- Supports the undriven side of a robot's shoulder, and lets the harness through.
- Datum: shoulder axis on the joint plane; x forward, z up, y outward.
- Turret joint at y 0, down to z −141: M6 at (−63,−119), (6,−119), (−66,−94), (−11,−107); 6 mm dowels at (−88,−107), (20,−129).
- Bearing sleeve on the axis: body 110, flange 128 seated at y 8.5, eight M4 on 120. It must be free to shift 0.5 mm each way.
- Cable bush for a 28 mm hole at (−40,−111). M4 earth point at (18,−98), y 13.
- Cover at y 34: M4 at (−27,−133), (45,−68), (66,24), (0,70.5), (−66,24), (−73.5,−66). A cable loop moves beneath it.
- The arm turns 1.5 mm inside the joint plane. To set its zero, a notch for a 3 mm gauge, at z 0 from x 70.5 out over the front edge, matches one in the arm.
- Load at the sleeve: 3.7 kN radial in work; 15 kN or more in a rare overrun, after which the joint may be set again.
- IP65; 1,000 a year.

A tray shape answers both needs: a stiff floor for the sleeve, and a hollow for the moving cable loop. It is sand cast in A356, delivered in T6, with one core.

The floor is 10 mm thick and leaves 24 mm of depth under the cover. Round the opening, a face at least 5.5 mm wide carries the gasket, with bosses for the six cover screws.

The sleeve's hole is 111 mm and its flange recess 129 mm, so the sleeve can shift 0.5 mm and let its bearing set the axis. One dowel hole is round. The other is a slot that points at it, so small errors in spacing can't jam the joint.

The M6 heads bear on 12 mm spot faces. The cable hole has a chamfer for the bush, and the earth boss is left as bare machined metal.

The part in build123d (millimetres):

```python
"""Turret cheek, drawn where it stands in the robot: the origin is the middle of the robot's foot.

The brief's datum lies at x 40, y -56, z 375, and its outward y is -y here.
"""

import math
from bisect import bisect
from functools import cache
from itertools import accumulate
from typing import NamedTuple
from build123d import *

X, Y, Z = Vector(1, 0, 0), Vector(0, 1, 0), Vector(0, 0, 1)
J2_X, J2_Z = 40, 375  # shoulder, from the middle of the foot
WALL, STOCK, DRAFT, PRINT = 5.5, 2, 1.5, 22  # cast wall, machining stock, degrees, length of a core print
LEAD_IN = 0.5
TIGHT = 0.02
PITCH, FINE = {3: 0.5, 4: 0.7, 5: 0.8, 6: 1, 8: 1.25, 10: 1.5}, 1  # coarse threads; the fittings' fine one
CLEARANCE, WIDE_HOLE = {3: 3.4, 4: 4.5, 5: 5.5, 6: 6.6, 8: 9, 10: 11}, {3: 3.6, 4: 5}
DRILL_POINT = 140


def tangents(circles):
    """For each circle (x, y, radius), the direction square to the string that runs on to the next one."""
    pairs = zip(circles, [*circles[1:], circles[0]])
    return [math.atan2(y1 - y0, x1 - x0) - math.acos((r0 - r1) / math.hypot(x1 - x0, y1 - y0)) for (x0, y0, r0), (x1, y1, r1) in pairs]


def outline(circles, grow=0):
    """The face inside a string laid anticlockwise round circles (x, y, radius); a negative radius is a hollow corner."""
    angles, arcs = tangents(circles), []
    for (x, y, r), start, end in zip(circles, [angles[-1], *angles], angles):
        sweep = (end - start) % math.tau - (math.tau if r < 0 else 0)
        arcs.append([Vector(x + (r + grow) * math.cos(a), y + (r + grow) * math.sin(a)) for a in (start, start + sweep / 2, end)])
    runs = [(Edge.make_three_point_arc(*arc), Edge.make_line(arc[2], following[0])) for arc, following in zip(arcs, [*arcs[1:], arcs[0]])]
    return Face(Wire([edge for run in runs for edge in run]))


def oblong(x0, x1, y0, y1, r):
    """The corner circles of a rounded rectangle."""
    return (x0 + r, y0 + r, r), (x1 - r, y0 + r, r), (x1 - r, y1 - r, r), (x0 + r, y1 - r, r)


def slab(circles, y0, y1, grow=0, taper=0, edge=0, on=Plane.XZ):
    """A side outline (x, z) carried from y0 to y1, narrowing by taper; edge rounds its far rim. With another plane, y counts against that plane's normal."""
    near, way = on.offset(-y0) * outline(circles, grow), on.z_dir * math.copysign(1, y0 - y1)
    with BuildPart() as part:
        extrude(near if near.normal_at().dot(way) > 0 else -near, abs(y1 - y0), taper=taper)
        if edge:
            fillet(part.edges().group_by(Axis(on.origin, way))[-1], edge)
    return part.part


def drafted(circles, half, grow=0, edge=0, on=Plane.XZ):
    """An outline on the parting plane, drawn both ways with the foundry's draft."""
    return slab(circles, 0, half, grow, DRAFT, edge, on) + slab(circles, 0, -half, grow, DRAFT, edge, on)


def rod(start, way, d, length):
    return Solid.make_cylinder(d / 2, length, Plane(origin=start, z_dir=way))


def barrel(x, z, r, y0, y1):
    """A cylinder across the robot."""
    return rod((x, min(y0, y1), z), Y, 2 * r, abs(y1 - y0))


def turned(profile, on=Plane.XY):
    """A body of revolution about the plane's normal, through (diameter, height) corners."""
    return Solid.revolve(Face(Wire.make_polygon([on.from_local_coords((d / 2, 0, z)) for d, z in profile])), 360, Axis(on.origin, on.z_dir))


def section(x, low, high, half, n, n_high, mid, lean):
    """A full oval across X: low to high along Y, half each way along Z, widest at mid. n: 2 an ellipse, 6 nearly square. It leans in from the parting, Z = 0."""
    fine = []
    for k in range(401):
        c, s = math.cos(k * math.pi / 400), math.sin(k * math.pi / 400) * (k < 400)
        reach, power = (high - mid, n_high) if c > 0 else (mid - low, n)
        rise = half * s ** (2 / power)
        fine.append(Vector(x, mid + (reach - lean * rise) * math.copysign(abs(c) ** (2 / power), c), rise))
    run = [0, *accumulate((b - a).length for a, b in zip(fine, fine[1:]))]
    spots = [(bisect(run, s := run[-1] * k / 16) - 1, s) for k in range(1, 16)]
    points = [fine[0], *(fine[i] + (fine[i + 1] - fine[i]) * ((s - run[i]) / (run[i + 1] - run[i])) for i, s in spots), fine[-1]]
    ways = [Vector(0, -lean, way).normalized() * (run[-1] / 16) for way in (1, -1)]
    upper = Edge.make_spline(points, ways, parameters=list(range(17)), scale=False)
    return Wire([upper, upper.mirror(Plane.XY)])


def even(rows, count=16):
    """Rows at even steps, on curves that pass through the given ones and never overshoot them."""
    steps = [math.hypot(b[0] - a[0], max(abs(v - u) for u, v in zip(a[1:4], b[1:4]))) for a, b in zip(rows, rows[1:])]
    rates = [[(v - u) / h for u, v in zip(a, b)] for a, b, h in zip(rows, rows[1:], steps)]
    slopes = [rates[0], *([2 * p * q / (p + q) if p * q > 0 else 0 for p, q in zip(a, b)] for a, b in zip(rates, rates[1:])), rates[-1]]
    out = []
    for i in range(count):
        s, k = i * sum(steps) / (count - 1), 0
        while k < len(steps) - 1 and s > steps[k]:
            s, k = s - steps[k], k + 1
        t, h = s / steps[k], steps[k]
        out.append([(1 + 2 * t) * (1 - t) ** 2 * a + t * (1 - t) ** 2 * h * p + t * t * (3 - 2 * t) * b + t * t * (t - 1) * h * q for a, b, p, q in zip(rows[k], rows[k + 1], slopes[k], slopes[k + 1])])
    return out


def sculpted(rows, on, wall=0, mid=None, draft=DRAFT):
    """A smooth body along the plane's X through rows (x, low, high, half, n), parted on that plane; a sixth size is the high side's own n. With wall: the room inside it."""
    rows = even([(x, low + wall, high - wall, half - wall, n[0], n[-1]) for x, low, high, half, *n in rows])
    lean = lambda n: math.tan(math.radians(draft)) * min(n - 2, 1)  # a round section has its own draft
    return Solid.make_loft([on * section(*row, (row[1] + row[2]) / 2 if mid is None else mid, lean(row[4])) for row in rows])


UPRIGHT_PARTED_Y = Plane(origin=(0, 0, 0), x_dir=Z, z_dir=Y)  # rows run up z; low and high are x
PLAN = Plane(origin=(0, 0, 0), x_dir=X, z_dir=-Z)  # outlines (x, -y) for slabs along z


def facing(at, way):
    """The plane through a point that looks along an axis."""
    return Plane(origin=at, x_dir=Y if abs(way.X) > 0.5 else X, z_dir=way)


def ring(at, way, circle, count, start=None):
    """Points on a bolt circle; unless told otherwise they straddle the plane's axes."""
    angles = [math.radians((180 / count if start is None else start) + k * 360 / count) for k in range(count)]
    return [facing(at, way).from_local_coords((circle / 2 * math.cos(a), circle / 2 * math.sin(a))) for a in angles]


def on_side(y, spots):
    return [Vector(x, y, z) for x, z, *_ in spots]


def polar(x, z, r, angle):
    """A point of a side view; the angle counts from straight up, forward."""
    return x + r * math.sin(math.radians(angle)), z + r * math.cos(math.radians(angle))


class Holes(NamedTuple):
    """Like holes: their mouths, the way out, the screw's or pin's size, depth, and "clear", "wide" for a piece that floats, "tap", "ream", or "press" for a pin that is tight."""
    points: list
    way: Vector
    size: float
    depth: float
    kind: str
    fine: bool = False

    @property
    def pitch(self):
        return FINE if self.fine else PITCH.get(self.size, 0)

    @property
    def drill(self):
        return {"clear": CLEARANCE.get(self.size), "wide": WIDE_HOLE.get(self.size), "tap": round(self.size - self.pitch, 1)}.get(self.kind, self.size - 0.2)

    @property
    def d(self):
        return {"clear": self.drill, "wide": self.drill, "press": self.size - TIGHT}.get(self.kind, self.size)

    @property
    def drilled(self):
        """How deep the drill's full diameter goes."""
        return self.depth + (2 * self.pitch if self.kind == "tap" else 1)

    @property
    def tip(self):
        return self.drilled + self.drill / 2 / math.tan(math.radians(DRILL_POINT / 2))

    def cutters(self):
        step = [(self.drill, -self.depth), (self.d, -self.depth)] if self.d > self.drill else []
        return [turned([(0, -self.tip), (self.drill, -self.drilled), *step, (self.d, 0), (0, 0)], facing(p, self.way)) for p in self.points]


class Bore(NamedTuple):
    """Round seats with a flat floor; one that fits has a lead-in chamfer."""
    points: list
    way: Vector
    d: float
    depth: float
    lead: float = 0

    def cutters(self):
        mouth = [(self.d, -self.lead), (self.d + 2 * self.lead, 0)] if self.lead else [(self.d, 0)]
        return [turned([(0, -self.depth), (self.d, -self.depth), *mouth, (0, 0)], facing(p, self.way)) for p in self.points]


class Pocket(NamedTuple):
    """An outline on the plane of its mouth, sunk to a depth."""
    circles: list
    plane: Plane
    depth: float

    def cutters(self):
        return [slab(self.circles, 0, self.depth, on=self.plane)]


class DowelSlot(NamedTuple):
    """A slot of a dowel's width that points at the piece's other locator, so that the dowel only clocks it."""
    at: Vector
    way: Vector
    locator: Vector
    d: float
    depth: float

    @property
    def ends(self):
        return [self.at + (self.at - self.locator).normalized() * side for side in (-1, 1)]

    @property
    def start(self):
        return Holes([self.at], self.way, round(0.7 * self.d), self.depth, "clear")

    @property
    def pocket(self):
        plane = facing(self.at, self.way)
        return Pocket([(p.X, p.Y, self.d / 2) for p in map(plane.to_local_coords, self.ends)], plane, self.depth)

    def cutters(self):
        return self.start.cutters() + self.pocket.cutters()


MARK_WIDTH, MARK_DEPTH = 3, 1.5


class Mark(NamedTuple):
    """A notch that runs out over an edge. Each joint has one on either side of its seam, and stands at zero when a 3 mm gauge enters both"""
    start: Vector
    way: Vector
    run: Vector

    def cutters(self):
        with BuildPart() as notch:
            with BuildSketch(Plane(origin=self.start + self.run / 2, x_dir=self.run, z_dir=self.way)):
                SlotCenterToCenter(self.run.length, MARK_WIDTH)
            extrude(amount=MARK_DEPTH, both=True)
        return [notch.part]


def cut(*features):
    """Takes machined features out of the part being built."""
    add([cutter for feature in features for cutter in feature.cutters()], mode=Mode.SUBTRACT)


def face_off(at, way):
    """Takes away all that stands beyond a machined face."""
    add(rod(at, way, 1200, 100), mode=Mode.SUBTRACT)


class Cover(NamedTuple):
    """A moulded tray on z = 0: outline, height, edge radius, wall, screw, gasket width, and screw places (x, y, the way out through the rim)."""
    circles: tuple
    height: float
    edge: float
    wall: float
    screw: int
    land: float
    spots: tuple


def notch(spot, r):
    """An outline from a screw out through the rim."""
    x, y, angle = spot
    return [(x, y, r), (*polar(x, y, 18, angle), r)]


BASE_R = 100
J1_STOP_Z = 185
J1_STOP_HEIGHT = 15
CHEEK_Y = 56
SKIRT_Z, TURRET_Y, TURRET_SPLIT_Z = 187.5, 90, 234
CHEEK_FLOOR_Y = 66
TURRET_COLUMN = [(180, -100, 100, 100, 2, 2), (207, -100, 100, 100, 2, 2), (232, -99, 112, 97, 2.4, 2.6), (262, -97, 135, 94, 2.8, 3.5), (300, -97, 165, 94, 2.9, 4.3), (380, -97, 200, 94, 2.9, 5), (465, -97, 200, 94, 2.9, 5)]
TURRET_SIDE = ((-40, 190, 70), (96, 192, 26), (98, 248, -20), (J2_X, J2_Z, 80), (-40, 215, 70))
TURRET_LUG, TURRET_BROW = oblong(BASE_R - 7, 130, SKIRT_Z - 9, SKIRT_Z + 30, 4), ((90, -34, 4), (116, -9, 6), (116, 9, 6), (90, 34, 4))
LUG_PLAN, BROW_Z = ((90, -7, 3), (109, -7, 3), (122, 0, 1.5), (109, 7, 3), (90, 7, 3)), J1_STOP_Z + J1_STOP_HEIGHT + 3  # on the turret's foot, below this part
TURRET_CHEEK_ROOM = ((-87, 234, 6), (62, 234, 6), (98, 248, -29), (79, 292, 5), (J2_X, J2_Z, -79.5), (-46, 345, 4))
TURRET_COVER = Cover(((-12, 266, 30), (38, 266, 30), (J2_X, J2_Z, 76.5)), 15, 13, 2.7, 4, 5,
                     ((13, 242, 180), (85, 307, 113), *((*polar(J2_X, J2_Z, 70.5, a), a) for a in (70, 0, -70)), (-33.5, 309, -87)))
TURRET_BOLTS, TURRET_DOWELS = ((-23, 256), (46, 256), (-26, 281), (29, 268)), ((-48, 268), (60, 246))
CHEEK_DOWEL, CHEEK_SEAT_Y, CABLE_HOLE = (6, 12), 64.5, 28
TURRET_GROMMET = Vector(0, -CHEEK_FLOOR_Y, 264)
TURRET_EARTH = Vector(58, -CHEEK_FLOOR_Y - 3, 277)  # the turret has no motor, so it gets an earth wire of its own


class Sleeve(NamedTuple):
    """The hollow pivot on the undriven side of a fork; z = 0 is its flange's seat. It is a light press in its bearing and floats in the cheek, so that the bearing puts it on the reducer's axis."""
    d: float
    bore: float
    flange_d: float
    circle: float
    screws: int
    length: float

    @property
    def way_in(self):
        return self.d + 2 * SLEEVE_FLOAT


J2_SLEEVE = Sleeve(110, 104, 128, 120, 8, 25.5)
SLEEVE_FLOAT, SLEEVE_SCREW = 0.5, 4


def cover_threads(cover, y, depth=9.5, which=slice(None)):
    return Holes(on_side(y, cover.spots[which]), Y * math.copysign(1, y), cover.screw, depth, "tap")


class CheekCuts(NamedTuple):
    """What is machined for the joint and the sleeve: from inside the fork, then from under the cover."""
    mark: Mark
    dowel: Holes
    slot: DowelSlot
    bolts: Holes
    bolt_seats: Bore
    sleeve_seat: Bore
    sleeve_bore: Bore
    sleeve_threads: Holes


def cheek_cuts(x, z, sleeve, mark_r, mark_way, bolts, dowels):
    floor, seat = CHEEK_FLOOR_Y + 1, Vector(x, -CHEEK_SEAT_Y, z)
    first, second = on_side(-CHEEK_Y, dowels)
    return CheekCuts(Mark(Vector(x, -CHEEK_Y, z) + mark_way * mark_r, Y, mark_way * 12),
                     Holes([first], Y, CHEEK_DOWEL[0], 6, "ream"),
                     DowelSlot(second, Y, first, CHEEK_DOWEL[0], 6),
                     Holes(on_side(-CHEEK_Y, bolts), Y, 6, CHEEK_FLOOR_Y - CHEEK_Y, "clear"),
                     Bore(on_side(-floor, bolts), -Y, 12, floor - CHEEK_SEAT_Y),
                     Bore([Vector(x, -floor, z)], -Y, sleeve.flange_d + 2 * SLEEVE_FLOAT, floor - CHEEK_SEAT_Y),
                     Bore([seat], -Y, sleeve.way_in, CHEEK_SEAT_Y - CHEEK_Y + 0.5, LEAD_IN),
                     Holes(ring(seat, -Y, sleeve.circle, sleeve.screws), -Y, SLEEVE_SCREW, CHEEK_SEAT_Y - CHEEK_Y + 2 * PITCH[SLEEVE_SCREW], "tap"))


J2_MARK_R = 72
TURRET_CHEEK_CUTS = cheek_cuts(J2_X, J2_Z, J2_SLEEVE, J2_MARK_R, X, TURRET_BOLTS, TURRET_DOWELS)
TURRET_EARTH_SEAT, TURRET_EARTH_THREAD = Bore([TURRET_EARTH - Y * STOCK], -Y, 16, STOCK), Holes([TURRET_EARTH], -Y, 4, 8.5, "tap")
TURRET_GROMMET_HOLE = Bore([TURRET_GROMMET], -Y, CABLE_HOLE, CHEEK_FLOOR_Y - CHEEK_Y + 0.5, LEAD_IN)


@cache
def turret_skin():
    """A round column that swells forward, trimmed to the teardrop of the cheeks."""
    with BuildPart() as part:
        add(sculpted(TURRET_COLUMN, UPRIGHT_PARTED_Y, mid=0, draft=0))
        # The turret's front lug and its brow end below this part, and are trimmed away later.
        add(drafted(TURRET_LUG, 12) & slab(LUG_PLAN, SKIRT_Z - 12, BROW_Z + 20, on=PLAN))
        add(drafted(oblong(80, 130, BROW_Z, BROW_Z + 20, 2), 40) & slab(TURRET_BROW, BROW_Z - 5, BROW_Z + 25, on=PLAN))
        add(drafted(TURRET_SIDE, BASE_R + 4), mode=Mode.INTERSECT)
    return part.part


@cache
def turret_room():
    return sculpted(TURRET_COLUMN, UPRIGHT_PARTED_Y, WALL, mid=0, draft=0)


TURRET_CHEEK_Z = TURRET_SPLIT_Z + 0.3


@cache
def turret_cheek_outside():
    with BuildPart() as part:
        add(turret_skin())
        add(slab(oblong(-160, 160, TURRET_CHEEK_Z - 3, 480, 5), STOCK - CHEEK_Y, -TURRET_Y - STOCK, taper=DRAFT), mode=Mode.INTERSECT)
    return part.part


@cache
def turret_cheek_core():
    with BuildPart() as part:
        add(slab([(x, max(z, TURRET_CHEEK_Z + 12), r) for x, z, r in TURRET_CHEEK_ROOM], -CHEEK_FLOOR_Y - 0.5, 7 - TURRET_Y))
        add(turret_room(), mode=Mode.INTERSECT)
        add(slab(TURRET_COVER.circles, -TURRET_Y - PRINT, -CHEEK_FLOOR_Y, -WALL, edge=3))
        add([barrel(x, z, 5.5, -CHEEK_FLOOR_Y + 1, -TURRET_Y - STOCK) for x, z, _ in TURRET_COVER.spots], mode=Mode.SUBTRACT)
        add(rod(TURRET_EARTH - Y * 1.5, Y, 12, 6), mode=Mode.SUBTRACT)
        add([barrel(J2_X, J2_Z, J2_SLEEVE.way_in / 2 - STOCK, -CHEEK_FLOOR_Y - 2, STOCK - CHEEK_Y), barrel(TURRET_GROMMET.X, TURRET_GROMMET.Z, CABLE_HOLE / 2 - STOCK, -CHEEK_FLOOR_Y - 2, STOCK - CHEEK_Y)])
    return part.part


with BuildPart() as part:
    add(turret_cheek_outside())
    add(turret_cheek_core(), mode=Mode.SUBTRACT)
    face_off(Y * -CHEEK_Y, Y)
    face_off(Y * -TURRET_Y, -Y)
    face_off(Z * TURRET_CHEEK_Z, -Z)
    cut(*TURRET_CHEEK_CUTS)
    cut(cover_threads(TURRET_COVER, -TURRET_Y), TURRET_GROMMET_HOLE, TURRET_EARTH_SEAT, TURRET_EARTH_THREAD)

result = part.part
```
